This part clamps a wired-glass pane into a door of a solvent cabinet, from the inside. It comes off when a pane is replaced.

- All sizes are from the window's centre. The view, 500 x 860 mm with R10 corners, must stay clear.
- The pane is 524 x 884 mm. Round it lie 8 mm of sponge and then a hoop of 10 mm square tube, 560 x 920 mm outside.
- With the pane laid in, the sponge's lip stands 2 mm above the hoop and must be pressed level with it all round.
- The hoop is tapped M4 in ten places: 275 mm to each side at heights 0 and ±290, and 195 mm to each side at heights ±455. The screws are M4 x 8; the tube's walls are 2 mm.
- The door's latch begins 317 mm to one side.
- NMP vapour is present.
- Three per cabinet, 120 a year.

The frame has to reach from the edge of the view to the outside of the hoop. That is 12 mm of glass, 8 of sponge and 10 of tube, so its rim is 30 mm wide and it measures 560 x 920 mm outside. This keeps it 37 mm from the latch.

I cut it in one piece from 2 mm 304 sheet by laser. Four strips would waste less metal, but they would leave joints at the corners, where the lip must be pressed too. At 120 a year no tool is needed, and stainless bears the vapour without paint.

The thickness suits the screw: M4 x 8 less 2 mm leaves 6 mm in the tube, enough to pass its tapped wall and still stop 2 mm before the far one.

The 22 holes are 4.5 mm, which lets the frame shift 0.25 mm to meet threads in a bent hoop. They lie over the tube's centre line, 5 mm from the frame's edge, so the screws pull it straight down on metal.

Screws in the hoop's ten threads alone wouldn't press the lip level. They would stand up to 390 mm apart, and medium sponge pushes back with about 1 N on each mm of rim (0.05 N/mm² on a width of 20 mm). A strip of 30 x 2 mm, held at both ends, would bow 1 x 390⁴ / (384 x 200,000 x 20) = 15 mm under that, and nearly 4 mm under a quarter of it, so at mid-span the lip would keep most of its 2 mm. The frame therefore has twelve more holes: 275 mm to each side at heights ±145 and ±400, and 65 mm to each side at heights ±455. No straight span is longer than 145 mm, and the bow falls to 0.3 mm. I ask the hoop's designer for twelve more M4 threads at these places.

The model, in build123d:

```python
"""Large pane frame."""

from build123d import *

TUBE = 40
SHEET = 2
SPLIT = 1585
SILL, LINTEL = 295, 1600
BAY_W = SPLIT - TUBE
GAP = 4
BEAD_OUT = 25
FRAME_W = 30
LATCH_LONG = 130

class Door:
    def __init__(self, w, h, hinges, window, latch):
        self.w, self.h, self.hinges, self.window, self.latch = w, h, hinges, window, latch

DOOR_Z = (SILL + LINTEL) / 2
FOUR_HINGES = [370 * (i - 1.5) for i in range(4)]
DRUM_DOOR = Door((BAY_W - 3 * GAP) / 2, LINTEL - SILL - 2 * GAP, FOUR_HINGES, (500, 860, 1090 - DOOR_Z), (47.5, 1093 - DOOR_Z, LATCH_LONG))
Z = Vector(0, 0, 1)
CUT = Mode.SUBTRACT


def pins(d, places, z0, z1, mode=Mode.ADD):
    with BuildSketch(Plane.XY.offset(z0)) as sketch:
        with Locations(*places):
            Circle(d / 2)
    extrude(sketch.sketch, z1 - z0, dir=Z, mode=mode)


def holes(d, places, z0=-20, z1=20):
    pins(d, places, z0, z1, CUT)


def slab(w, h, z0, z1, r=0, at=((0, 0),), mode=Mode.ADD):
    with BuildSketch(Plane.XY.offset(z0)) as sketch:
        with Locations(*at):
            RectangleRounded(w, h, r) if r else Rectangle(w, h)
    extrude(sketch.sketch, z1 - z0, dir=Z, mode=mode)


def window(w, h, r=0, at=((0, 0),)):
    slab(w, h, -20, 20, r, at, CUT)


def square_of(x, y):
    return [(i * x, j * y) for i in (-1, 1) for j in (-1, 1)]


PIECES = {}
SS304 = "stainless steel 304"


def title(make):
    return make.__name__.removeprefix("make_").replace("_", " ").capitalize()


def listed(entry):
    def enter(make):
        PIECES[title(make)] = entry if "bought" in entry else {"folder": make.__name__.removeprefix("make_"), **entry}
        return make
    return enter


def made(material=SS304, finish="stainless", **more):
    return listed({"material": material, "finish": finish, **more})


def glazing_screws(door):
    x, y = door.window[0] / 2 + BEAD_OUT, door.window[1] / 2 + BEAD_OUT
    # a large frame's straight spans stay within 145, or the sponge bows it off the hoop
    sides = [(i * x, z) for i in (-1, 1) for z in (-400, -290, -145, 0, 145, 290, 400)] + square_of(65, y) if y > x else [(0, -y), (0, y)]
    return square_of(x - 80, y) + sides


def pane_frame(door):
    with BuildPart() as part:
        slab(door.window[0] + 2 * FRAME_W, door.window[1] + 2 * FRAME_W, -SHEET, 0, 5)
        window(*door.window[:2], 10)
        holes(4.5, glazing_screws(door))
    return part.part


@made()
def make_large_pane_frame():
    return pane_frame(DRUM_DOOR)


result = make_large_pane_frame()
```
